- Closes the top of a quadcopter body and carries the strapped battery.
- Datum: frame centre, nose toward −y.
- It rests on supports with M2 threads at (±12.75, −42), (±12.75, −22), (±12.75, 22) and (±10.25, 61.3). Their screws come from above; an action camera base shares the front four.
- The battery lies on a pad 20 mm wide, from y = −14 to 56, and presses down with 6 N. Its straps go round the plate and must not creep along it.
- The battery lead drops to the electronics at the tail and should go in sideways, plug attached.
- A camera tilts up between the two foremost supports and needs the middle open there.
- Limits: propellers outside x = ±18.5; antennas behind y = 74.
- Make 1,200 a year, as light as the load allows.

With 6 N to carry, this plate can be thin. The longest span between supports is 44 mm. Across the windows 13.4 mm of width remains, so at 2 mm thickness the stress is 6 × 44 / 4 / 8.9 = 7 MPa. Phenolic laminate manages that easily, and routing cuts the thirteen windows along with the outline.

The plate is 25.8 mm wide between supports and widens to 31.8 mm at the posts at y = ±22. A strap round a narrow stretch is stopped by the wider lands.

The front edge is cut back in a V, from y = −45 at the sides to −37.6 in the middle, so the camera can tilt up.

At the tail an opening 8.2 mm wide is reached through a 3.4 mm throat. The lead slips in from behind and stays, without threading its plug through a hole. Screw holes are 2.2 mm, and the rim is chamfered 0.25 mm on both faces.

The part in CadQuery (millimetres):

```python
"""Top plate."""

import math
import cadquery as cq

TOP_T = 2
EDGE_BREAK = 0.25
M2_CLEAR = 2.2
POST_X = 12.75
BROW_SCREW = (POST_X, -42)
FRONT_POST = (POST_X, -22)
MIDDLE_POST = (POST_X, 22)
TAIL_POST = (10.25, 61.3)
TOP = [(3.5, -37.6, 1.5), (10.6, -45.3, 1), (14, -45.3, 1), (15.7, -42, 1.5), (15.7, -38.3, 1.5), (13.4, -34, 1.5), (13.4, -25.5, 1.5), (15.9, -21.5, 1.5),
       (15.9, -13.3, 1.5), (12.9, -9.5, 1.5), (12.9, 15.6, 1.5), (15.9, 19.4, 1.5), (15.9, 24.4, 1.5), (12.9, 28, 1.5), (12.9, 54.5, 1.5), (14.4, 56.6, 1.5),
       (14.4, 68, 1), (10, 69.9, 2), (5.3, 67.8, 2), (1.7, 67.8, 0.7), (1.7, 66.1, 0.5), (4.1, 66.1, 1.8), (4.1, 61.9, 1.8)]
TOP_FRONT_WINDOW = [(3.6, -20.1, 1.2), (5.9, -16.1, 1), (4, -14.8, 1.5)]
TOP_WINDOWS = [
    [(1.4, -28.1, 0.8), (6.9, -33.8, 0.8), (8.5, -32, 1), (8.5, -23.5, 0.9)],
    [(1.8, -8.5, 1), (6, -12, 1), (8, -9.7, 1), (8, -1, 1), (1.8, -5, 1)],
    [(1.8, 4.5, 1), (5, 1.6, 1), (8, 3, 1), (8, 13.8, 1), (1.8, 10, 1)],
    [(1.8, 14.2, 1), (8, 17.3, 1), (8, 22.8, 1), (1.8, 26.2, 1)],
    [(1.8, 30.5, 1), (8, 26.8, 1), (8, 35.8, 1), (1.8, 39, 1)],
    [(1.8, 44, 1), (8, 39.6, 1), (8, 52.4, 1), (1.8, 47.5, 1)],
]


def pair(*places):
    """Each place and its twin across the centre line."""
    return [(side * x, y) for x, y in places for side in (1, -1)]


def across(corners):
    return [(-x, y, r) for x, y, r in reversed(corners)]


def whole(half):
    return half + across([c for c in half if c[0]])


def profile(corners):
    """A closed polygon with a radius at each corner."""
    points, turns = [cq.Vector(x, y) for x, y, _ in corners], []
    for k, (point, (_, _, r)) in enumerate(zip(points, corners)):
        back, on = (points[k - 1] - point).normalized(), (points[(k + 1) % len(points)] - point).normalized()
        half = back.getAngle(on) / 2
        reach = r / math.tan(half)
        turns.append((point + back * reach, point + (back + on).normalized() * (r * (1 / math.sin(half) - 1)), point + on * reach))
    last = turns[-1][2]
    sketch = cq.Workplane("XY").moveTo(last.x, last.y)
    for start, middle, end in turns:
        sketch = sketch.lineTo(start.x, start.y).threePointArc((middle.x, middle.y), (end.x, end.y))
    return sketch.close()


TOP_OUTLINE = whole(TOP)
TOP_CUTOUTS = [whole(TOP_FRONT_WINDOW), *TOP_WINDOWS, *map(across, TOP_WINDOWS)]
TOP_HOLES = {M2_CLEAR: pair(BROW_SCREW, FRONT_POST, MIDDLE_POST, TAIL_POST)}

plate = profile(TOP_OUTLINE).extrude(TOP_T).faces("|Z").edges().chamfer(EDGE_BREAK)
for cutout in TOP_CUTOUTS:
    plate = plate.cut(profile(cutout).extrude(TOP_T))
for d, places in TOP_HOLES.items():
    plate = plate.cut(cq.Workplane("XY").pushPoints(places).circle(d / 2).extrude(TOP_T))

result = plate
```
